A servo reads its output angle with a potentiometer. This part links the bronze output gear to the potentiometer's shaft.
- Pocket in the gear, open downward: 8.0 × 6.2 mm, 3.6 mm deep; one end is a half round, the other square with 1.6 mm corners. The part must stay in it for good.
- Shaft: Ø4 with a flat, 3.2 mm across, on the pocket's axis, the flat towards the round end. It enters 3 mm from below when the gear is lowered over it, unseen.
- No angular play between shaft and gear: it would appear as position error.
- The shaft must slide in by light force; the potentiometer takes no hard push.
- Torque: only the potentiometer's friction.
- 20,000 a year.

The link must be tight in turning yet easy to slide on, and a close plain hole can't promise both over a moulding's scatter. So the hole clears the shaft by 0.12 mm all round, and three thin beads bridge the gap. Each is drawn 0.03 mm into the shaft: two press on the flat, 1 mm either side of the middle, and one on the back. They give a little and take out the play.

PA6 is soft enough for that and slides well on metal. Injection moulding forms the beads along the draw.

The outside follows the pocket with 0.06 mm of press, so it stays in and can't go in end for end. Its leading edge has a 0.3 mm chamfer, which must enter first: upside down the part would go in too, with the beads' blunt ends towards the shaft. The hole's mouth has one too, and the beads rise from its wall 0.6 mm inside and taper up, so the shaft finds its way unseen.

The part in CadQuery (millimetres):

```python
"""Drive insert. Its hole stays free of the shaft when it is pressed in; three thin beads close on the shaft, take out the play and let it slide."""

import math

import cadquery as cq

LEAD_IN = 0.3
INSERT_L, INSERT_W, INSERT_H, INSERT_CORNER_R, INSERT_PRESS = 8.0, 6.2, 3.6, 1.6, 0.06
INSERT_PLAY, BEAD_R, BEAD_Y, BEAD_CRUSH = 0.12, 0.3, 1.0, 0.03  # a side round the potentiometer's shaft, and the beads that bridge it and press on the shaft
POT_SHAFT_D = 4.0
POT_FLAT = 3.2


def turned(profile):
    """A profile of (radius, z) revolved about z."""
    return cq.Workplane("XZ").polyline(profile).close().revolve(360, (0, 0, 0), (0, 1, 0))


def insert_outline(press=0.0):
    """Round at one end and square at the other, so that the insert can't go in end for end; it doesn't stop it going in upside down."""
    half_l, r = (INSERT_L + press) / 2, (INSERT_W + press) / 2
    corner_r = INSERT_CORNER_R + press / 2
    return (
        cq.Workplane("XY")
        .moveTo(half_l - r, r)
        .lineTo(-half_l + corner_r, r)
        .tangentArcPoint((-half_l, r - corner_r), relative=False)
        .lineTo(-half_l, -r + corner_r)
        .tangentArcPoint((-half_l + corner_r, -r), relative=False)
        .lineTo(half_l - r, -r)
        .threePointArc((half_l, 0), (half_l - r, r))
        .close()
    )


def flatted(diameter, across):
    """The section of the potentiometer's shaft."""
    r = diameter / 2
    x = across - r
    y = math.sqrt(r**2 - x**2)
    return cq.Workplane("XY").moveTo(x, -y).threePointArc((-r, 0), (x, y)).close()


flat_x, stand_off = POT_FLAT - POT_SHAFT_D / 2, BEAD_R - BEAD_CRUSH
hole_edges = cq.selectors.BoxSelector(
    (-POT_SHAFT_D / 2 - LEAD_IN, -POT_SHAFT_D / 2 - LEAD_IN, -LEAD_IN),
    (POT_SHAFT_D / 2 + LEAD_IN, POT_SHAFT_D / 2 + LEAD_IN, LEAD_IN),
    boundingbox=True,
)
part = (
    insert_outline(INSERT_PRESS)
    .extrude(INSERT_H)
    .faces(">Z")
    .edges()
    .chamfer(LEAD_IN)
    .cut(flatted(POT_SHAFT_D + 2 * INSERT_PLAY, POT_FLAT + 2 * INSERT_PLAY).extrude(INSERT_H))
    .faces("<Z")
    .edges(hole_edges)
    .chamfer(LEAD_IN)
)
bead = turned([(0, LEAD_IN), (BEAD_R, 3 * LEAD_IN), (BEAD_R, INSERT_H), (0, INSERT_H)])
for x, y in [(flat_x + stand_off, BEAD_Y), (flat_x + stand_off, -BEAD_Y), (-POT_SHAFT_D / 2 - stand_off, 0)]:
    part = part.union(bead.translate((x, y, 0)))

result = part
```
